- Sits between the cones of two tapered roller bearings on a wheel shaft. One nut clamps the whole stack.
- Shaft under the spacer: 35 mm. Distance between the cones' facing ends: 9 mm nominal.
- First bearing, 30208: 40 bore. Its cage overhangs the cone's end by about 3 mm and is 51 across inside.
- Second bearing, 30207: 35 bore. Its cage overhangs likewise and is 46 across inside.
- The bearings need a slight preload, though housing shoulders and bearings vary from unit to unit.
- Turns with the shaft, in oil.
- 2,000 a year.

The length decides the preload, so the spacers are turned from C45 tube, sorted by length, and the right one is picked for each unit. Nominal length is 9, with a 35.1 bore to slide on the shaft.

The outside has to be stepped. The first cone has a 40 bore, so only metal beyond that touches it. At 48 outside, the spacer gets a band almost 4 wide and still passes inside the 51 cage. Carried through at 48, it would foul the second cage, which is 46.

So the spacer is 48 across for the first 2.5 mm, tapers until 4.5, and is 44 from there to the second bearing. That leaves 1 mm to the cage all round. Corners are broken 0.3 so that no burr sits between the clamped faces.

The model, in build123d:

```python
"""Wheel spacer."""

from build123d import *

bearing_30208 = (40, 80, 19.75, 18, 16, 49, 69)
bearing_30207 = (35, 72, 18.25, 17, 15, 44, 62)
cage_room = 3
hub_back = 5
outer_cone_x = hub_back  # the cone's back face
outer_cup_x = outer_cone_x + bearing_30208[2]
inner_cup_x = outer_cup_x + 2 * cage_room
inner_cone_x = inner_cup_x + bearing_30207[2]
wheel_spacer_x = outer_cone_x + bearing_30208[3]


def half_section(points, rounds=()):
    """The half section of a turned piece from (radius, z) corners; rounds: (radius, z, fillet radius)."""
    with BuildSketch(Plane.XZ) as section:
        Polygon(*points, align=None)
        for r, z, radius in rounds:
            fillet(section.vertices().sort_by_distance((r, z, 0))[0], radius)
    return section.sketch


def sleeve_outline(bore, outside, length):
    a, b, c = bore / 2, outside / 2, 0.3
    return [(a + c, 0), (b - c, 0), (b, c), (b, length - c), (b - c, length), (a + c, length), (a, length - c), (a, c)]


def wheel_spacer_outline():
    """Stepped, to pass inside the cage of each bearing."""
    bore, length = bearing_30207[0] + 0.1, inner_cone_x - bearing_30207[3] - wheel_spacer_x
    wide, slim = sleeve_outline(bore, bearing_30208[5] - 1, length), sleeve_outline(bore, bearing_30207[5], length)
    return [*wide[:3], (wide[2][0], 2.5), (slim[2][0], 4.5), *slim[3:]]


with BuildPart() as spacer:
    revolve(half_section(wheel_spacer_outline()))

result = spacer.part
```
